- A push key in the underside of a toy's foot. A child's finger presses it to close a contact inside.
- Three per toy, 600,000 a year.
- Heights run from the inner face of the sole plate, inward positive. The plate is 2 mm thick, with a 9.0 mm hole for the key. Inside, a round collar of 11.4 mm bore surrounds the hole.
- The table is at -4 mm when the toy stands; stay at least 0.5 mm off it.
- A rubber mat lies at +4 mm, backed by a board. Its dome hangs down to a 5 mm foot at -1.6 mm, which returns the key. The dome is 5.2 mm across up to +2.6 mm, then flares to 8 mm at the mat.
- The contact closes once the dome's foot has moved 1.3 mm. The key must stop at 1.5 mm, against the mat.
- Normal force 2.5 N; worst push 30 N. It must not fall out.

The key goes in from inside and a flange 11 mm across keeps it there, since the hole is only 9 mm. ABS is stiff enough to slide in the hole, and a two-plate injection mould parted at the flange makes it with no slides.

The body is 8.6 mm across, which leaves 0.2 mm a side. Its crown stands at -3.3 mm, 0.7 mm off the table, and is still 0.1 mm proud of the plate when the contact closes. Inside, the crown's face is at -1.5 mm, so it preloads the dome by 0.1 mm and the key doesn't rattle.

A skirt on the flange ends at +2.5 mm and meets the mat after 1.5 mm. Its bore of about 9 mm clears the dome's 8 mm root. A 30 N push shears the 1 mm flange at 30 / (2π × 4.4 × 1) = 1.1 MPa. The gate sits on a 0.3 mm flat, so its stub stays clear of the collar.

The model, in OpenSCAD:

```openscad
/* Key. A cup with a flange; its skirt meets the mat at the end of the stroke.
z = 0 is the table and z points inward, so the sole plate's inner face is at z = 4. */

$fn = 96;
eps = 0.01;

SOLE_TOP = 4;
BOARD_Z = 9;
KEY_D = 8.6;
KEY_LOW = 0.7;
KEY_TRAVEL = 1.5;
KEY_FLANGE_D = 11;
KEY_WALL = 1;
KEY_CROWN = 1.8;
KEY_FLAT = 0.3;  // the flat takes the gate
KEY_FILLET = 1;
MAT_T = 1;
MAT_Z = BOARD_Z - MAT_T;

r = KEY_D / 2;
flange = KEY_FLANGE_D / 2;
top = MAT_Z - KEY_TRAVEL;

// The fillet is tangent to the crown and to the drafted side.
draft = atan(0.05 / (SOLE_TOP - KEY_LOW));
fillet_r = r - 0.05 + KEY_FILLET * (tan(draft) - 1 / cos(draft));
fillet_z = KEY_LOW + KEY_FILLET;
steps = 24;

module key() {
    difference() {
        rotate_extrude()
            polygon(concat(
                [[0, KEY_LOW]],
                [for (i = [0 : steps])
                    let (a = -90 + (90 - draft) * i / steps)
                    [fillet_r + KEY_FILLET * cos(a), fillet_z + KEY_FILLET * sin(a)]],
                [
                    [r, SOLE_TOP],
                    [flange, SOLE_TOP],
                    [flange - 0.03, top],
                    [flange - KEY_WALL + 0.05, top],
                    [flange - KEY_WALL, SOLE_TOP + KEY_WALL],
                    [r - KEY_WALL - 0.1, SOLE_TOP + KEY_WALL],
                    [r - KEY_WALL - 0.2, KEY_LOW + KEY_CROWN],
                    [0, KEY_LOW + KEY_CROWN]
                ]
            ));

        translate([flange - KEY_FLAT, -flange, SOLE_TOP - eps])
            cube([KEY_FLAT + eps, KEY_FLANGE_D, top - SOLE_TOP + 2 * eps]);
    }
}

key();
```
